The grinder's chuck gearbox needs its driving pinions for third and fourth speed, on the layshaft.

All lengths run from the layshaft's shoulder, where it steps from 38 mm to a 30.015 mm seat. The next gear on the seat begins at 74 mm. Two keys, 8 mm wide and 40 mm long, have their middles at 24 and 78 mm; their tops are 18 mm from the axis. The second also drives the next gear.

The driven gears slide on a parallel shaft 140 mm away, module 2.5, 20 degrees. In mesh, the third (73 teeth) lies from 0 to 16 mm and the fourth (60 teeth) from 54 to 70 mm. While fourth is engaged, the third gear, 187.5 mm across, waits at 36 to 52 mm.

The peak is 83 N m in either speed, at up to 464 rpm, in oil. Gears are changed at rest. Yearly need: 25.

Each pair shares 112 teeth at these centres, so the two rims have 39 and 52 teeth. Both are 16 mm wide, like their partners.

I make them as one piece on a 50 mm hub. The 38 mm between the rims is room for the third gear to wait in, and it also lets the smaller rim be hobbed: a 70 mm hob needs about 33 mm to stay off the larger one. The hub runs on to 74 mm, so it spaces the next gear as well.

The smaller rim is loaded most: 83 / 0.04875 = 1.7 kN, or 43 N/mm² over face and module. The steel is 42CrMo4, with the teeth hardened against the knocks of changing gear.

Square tooth ends won't do for sliding gears: with 0.4 mm of play in a pitch of 7.85 mm, a gear at rest would nearly always meet them end to end. So both flanks of each tooth are bevelled over a depth of 2 mm, to a ridge 0.5 mm wide, on both faces of the smaller rim and on the larger one's face at 54 mm. I ask the driven gears' designer for the same bevels on both ends of the third gear and on the fourth's end at 70 mm. Ridge can then still meet ridge over 2 mm of the pitch, about one time in four: 1 mm comes from the ridges' widths, and 1 mm from the teeth beside the line of centres, whose ridges cross at an angle. A small turn of either shaft lets the gear in. The smaller rim keeps 12 mm of full face, at 57 N/mm².

The bore is ground to 30 mm, with one 8 mm keyway right through for both keys. The first key alone would see 83 / 0.015 = 5.5 kN on 3 x 32 mm, about 58 MPa. Above the keyway the hub keeps 6.7 mm of steel.

The model, in CadQuery:

```python
"""Twin pinion, about the layshaft's axis. The shaft's shoulder is at x = 2002, and the next gear lies toward +x."""

import math
import cadquery as cq

BOX_M = 2.5
SPEEDS = {1: (20, 92, 0), 2: (29, 83, -1), 3: (39, 73, 7), 4: (52, 60, 10)}  # pinion and gear teeth, and the pinion's place along the layshaft in steps; 6, 9.6, 14.7 and 23.9 rpm at the chuck
FIRST_PINION_X = 1876
CHANGE_FACE = 16
CHANGE_STEP = 18
PINION_X = {k: (FIRST_PINION_X + place * CHANGE_STEP, FIRST_PINION_X + place * CHANGE_STEP + CHANGE_FACE) for k, (_, _, place) in SPEEDS.items()}
LAY_HUB_D = 50
INPUT_GEAR_X = (2076, 2098)
B7206 = (30, 62, 16)
KEYS = {20: (6, 6, 3.5), 24: (8, 7, 4), 25: (8, 7, 4), 28: (8, 7, 4), 30: (8, 7, 4), 40: (12, 8, 5), 80: (22, 9, 5.5), 110: (28, 16, 10)}  # DIN 6885: wide, high, deep


def keyed_bore(body, span, d, edge):
    """A bore with a lead-in at each end, and a keyway on top."""
    (start, end), r = span, d / 2
    wide, high, deep = KEYS[d]
    bore = (
        cq.Workplane("XZ")
        .polyline([(start, 0), (start, r + edge), (start + edge, r), (end - edge, r), (end, r + edge), (end, 0)])
        .close()
        .revolve(360, (0, 0, 0), (1, 0, 0))
    )
    keyway = cq.Workplane("XY", origin=((start + end) / 2, 0, r - deep)).box(
        end - start, wide, high + 0.3, centered=(True, True, False)
    )
    return body.cut(bore).cut(keyway)


def gear(module, teeth, span, phase=0, backlash=0.2):
    """Involute teeth of 20 degrees, the middle of one at the angle phase."""
    pitch = module * teeth / 2
    base, root, tip = pitch * math.cos(math.radians(20)), pitch - 1.25 * module, pitch + module

    def involute(r):
        a = math.acos(min(base / r, 1))
        return math.tan(a) - a

    def spot(r, k, side):
        half = (math.pi * module / 2 - backlash) / (2 * pitch) + involute(pitch) - involute(r)
        angle = math.radians(phase + k * 360 / teeth) + side * half
        return r * math.cos(angle), r * math.sin(angle)

    foot = max(base, root)
    radii = [foot + (tip - foot) * f for f in (0, 0.12, 0.35, 0.65, 1)]
    profile = cq.Workplane("YZ", origin=(span[0], 0, 0)).moveTo(*spot(root, 0, -1))
    for k in range(teeth):
        if base > root:
            profile = profile.spline([spot(foot, k, -1)], includeCurrent=True)
        profile = (
            profile.spline([spot(r, k, -1) for r in radii[1:]], includeCurrent=True)
            .threePointArc(spot(tip, k, 0), spot(tip, k, 1))
            .spline([spot(r, k, 1) for r in radii[-2::-1]], includeCurrent=True)
        )
        if base > root:
            profile = profile.spline([spot(root, k, 1)], includeCurrent=True)
        profile = profile.threePointArc(spot(root, k + 0.5, 0), spot(root, k + 1, -1))
    return profile.close().extrude(span[1] - span[0])


def bevelled(rim, module, teeth, phase, face, way):
    """Bevels both flanks of each tooth over a depth of 2, to a ridge 0.5 wide. The rim lies from this face toward way."""
    notch = (
        cq.Workplane("XY", origin=(face, 0, module * (teeth / 2 - 1.1)))  # starts just below the reach of the driven gear's tips
        .polyline([(-way, -3), (2.3 * way, -3), (-0.2 * way, 0), (2.3 * way, 3), (-way, 3)])
        .close()
        .extrude(3 * module)
    )
    turns = [phase - 90 + k * 360 / teeth for k in range(teeth)]
    return rim.cut(notch.newObject([notch.rotate((0, 0, 0), (1, 0, 0), turn).val() for turn in turns]))


# The hub spaces the gears along their shaft
start, end = PINION_X[3][0], INPUT_GEAR_X[0]
wheel = cq.Workplane("YZ", origin=(start, 0, 0)).circle(LAY_HUB_D / 2).extrude(end - start)

# Speeds are changed with the chuck at rest, so the teeth are bevelled on each face by which a driven gear enters
for k, ways in ((3, (1, -1)), (4, (1,))):
    teeth = SPEEDS[k][0]
    phase = 90 + 180 / teeth
    rim = gear(BOX_M, teeth, PINION_X[k], phase=phase)
    for face, way in zip(PINION_X[k], ways):
        rim = bevelled(rim, BOX_M, teeth, phase, face, way)
    wheel = wheel.union(rim)

result = keyed_bore(wheel, (start, end), B7206[0], edge=1)
```
